- Joins the two halves of a robot's ball-shaped head from inside, so that the face can be taken off.
- Datum: the ball's centre. The ABS shell has a 107 inside radius and is split on the upright plane between face and back.
- The part stays with the face half. The back half has four 3.4 mm holes for M3 screws, on the diagonals, 6 behind the split.
- A speaker on each side reaches in to 95 from the centre.
- The neck, 49.8 in diameter, comes up to 75 below the centre. A bracket 50 wide lies on top of it.
- The face slides on from the front, over an eye board 124 wide and 52 high.
- Load: 80 N on the head at most.
- 150 a year.

The part has to glue to an ABS shell and also take screws, so it is ABS plate, 20 mm thick, cut on the router. Half the thickness laps each side of the split.

It is a ring of 106.5 mm outside radius and 13 mm wide, with these cuts:

- flats at 93 mm on each side, 2 mm clear of the speakers
- a window 160 mm wide, which passes over the eye board as the face goes on
- a gap of 50.6 mm at the bottom, so two feet straddle the neck with 0.4 mm to spare on each side; their tops are 2 mm below the bracket

Four 4 mm holes are drilled in from the edge for brass M3 inserts, as bare ABS threads would wear out with each opening. They sit 6 mm behind the split, which leaves only 2 mm of plastic to the rear face, so the inserts must be melted in gently.

The part in CadQuery (millimetres):

```python
"""Head rib. Bonded into the front of the head; it passes inside the speakers, and its two feet straddle the neck."""

import math
import cadquery as cq

WALL = 3
BOND = 0.1
HEAD_R = 110
HEAD_Z = 1490
HEAD_HOLE_D = 50
HEAD_RIB, HEAD_RIB_W, HEAD_RIB_X, HEAD_SCREW_Y = 20, 13, 93, 6  # the rib that laps the seam; its screws stand so far behind it
INSERT_D = {3: 4, 4: 5, 5: 6}
NECK_SPIGOT = HEAD_HOLE_D - 2 * BOND
NECK_TOP = 1415


def on_circle(radius, count, start=0):
    return [(radius * math.cos(turn), radius * math.sin(turn)) for turn in (math.radians(start + 360 * k / count) for k in range(count))]


def head_screws():
    """Planes on the back of the head, about its centre, where it is screwed to the rib."""
    return [cq.Plane(origin=(x, HEAD_SCREW_Y, z), normal=(x, HEAD_SCREW_Y, z)) for x, z in on_circle(math.sqrt(HEAD_R**2 - HEAD_SCREW_Y**2), 4, 45)]


HEAD_RIB_R = math.sqrt((HEAD_R - WALL) ** 2 - (HEAD_RIB / 2) ** 2) - BOND / 2

sill = NECK_TOP - HEAD_Z - 2
window = (
    cq.Workplane("XZ")
    .circle(HEAD_RIB_R - HEAD_RIB_W)
    .extrude(HEAD_RIB / 2, both=True)
    .intersect(
        cq.Workplane("XY", origin=(0, 0, sill))
        .box(2 * (HEAD_RIB_X - HEAD_RIB_W), 2 * HEAD_RIB, 2 * HEAD_R, centered=(True, True, False))
    )
    .edges("|Y")
    .fillet(6)
)
neck = cq.Workplane("XY", origin=(0, 0, -HEAD_R)).box(NECK_SPIGOT + 0.8, 2 * HEAD_RIB, HEAD_R, centered=(True, True, False))

rib = (
    cq.Workplane("XZ")
    .circle(HEAD_RIB_R)
    .extrude(HEAD_RIB / 2, both=True)
    .intersect(cq.Workplane("XY").box(2 * HEAD_RIB_X, 2 * HEAD_RIB, 2 * HEAD_R))
    .cut(window)
    .cut(neck)
)
for plane in head_screws():
    rib = rib.cut(cq.Workplane(plane).circle(INSERT_D[3] / 2).extrude(-2 * HEAD_RIB_W))

result = rib
```
